A servo motor sits at the far end of a gantry's bridge, and its lead has to cross the bridge in a closed way of its own.

- The lead is 16 mm thick and must be drawn in from one end.
- A bought push-in insert, with a grommet for the lead, closes each outer end of the way.
- Five steel brackets carry the way. Each is 80 mm wide, and they stand 2,400 mm apart with their undersides level. Datum: the first bracket's centre.
- The way runs below the brackets from −40 to 9,640 mm, in two equal lengths that meet at the middle bracket.
- Between brackets it must carry itself and the lead with less than 2 mm of sag.
- The bridge accelerates at up to 1.8 m/s², thousands of times a week.
- Dusty hall, some splashing.
- 24 lengths a year.

A square tube welds flat against the brackets, where a round one would touch along a line. I take 50 x 50 x 3 mm S355 hollow section, sawn to length and painted with the girder. There is nothing else to machine, but the bore is deburred at both ends: the inserts cover only the outer edges, and the lead is drawn over the bare ones at the middle joint.

Each piece is 4,840 mm long: two bracket pitches plus half a bracket's width. The outer end is then flush with its bracket, and the two tubes butt in the middle of the centre bracket, so both ends are supported there.

The bore is 44 mm for a 16 mm lead, which leaves room to draw it through almost ten metres.

Tube and lead weigh about 0.05 N/mm, and the section has 195,000 mm⁴. Over 2,400 mm the sag is 5 × 0.05 × 2,400⁴ / (384 × 210,000 × 195,000) = 0.5 mm.

The part in CadQuery (millimetres):

```python
"""Conduit, stood on end: z runs along the tube from one sawn end, which lies at -40 for the first length and at 4,800 for the second."""

import cadquery as cq

TRAY_L = 2400
BRACKET_W = 80
CONDUIT, CONDUIT_WALL, CONDUIT_L = 50, 3, 2 * TRAY_L + BRACKET_W / 2  # side, wall, and length: two bracket pitches and half a bracket


def box_section(w, h, wall, length):
    """EN 10219 hollow section."""
    bore = (
        cq.Workplane("XY")
        .rect(w - 2 * wall, h - 2 * wall)
        .extrude(length)
        .edges("|Z")
        .fillet(wall)
    )
    return (
        cq.Workplane("XY")
        .rect(w, h)
        .extrude(length)
        .edges("|Z")
        .fillet(2 * wall)
        .cut(bore)
    )


w = CONDUIT
h = CONDUIT
wall = CONDUIT_WALL
length = CONDUIT_L

result = box_section(w, h, wall, length)
```
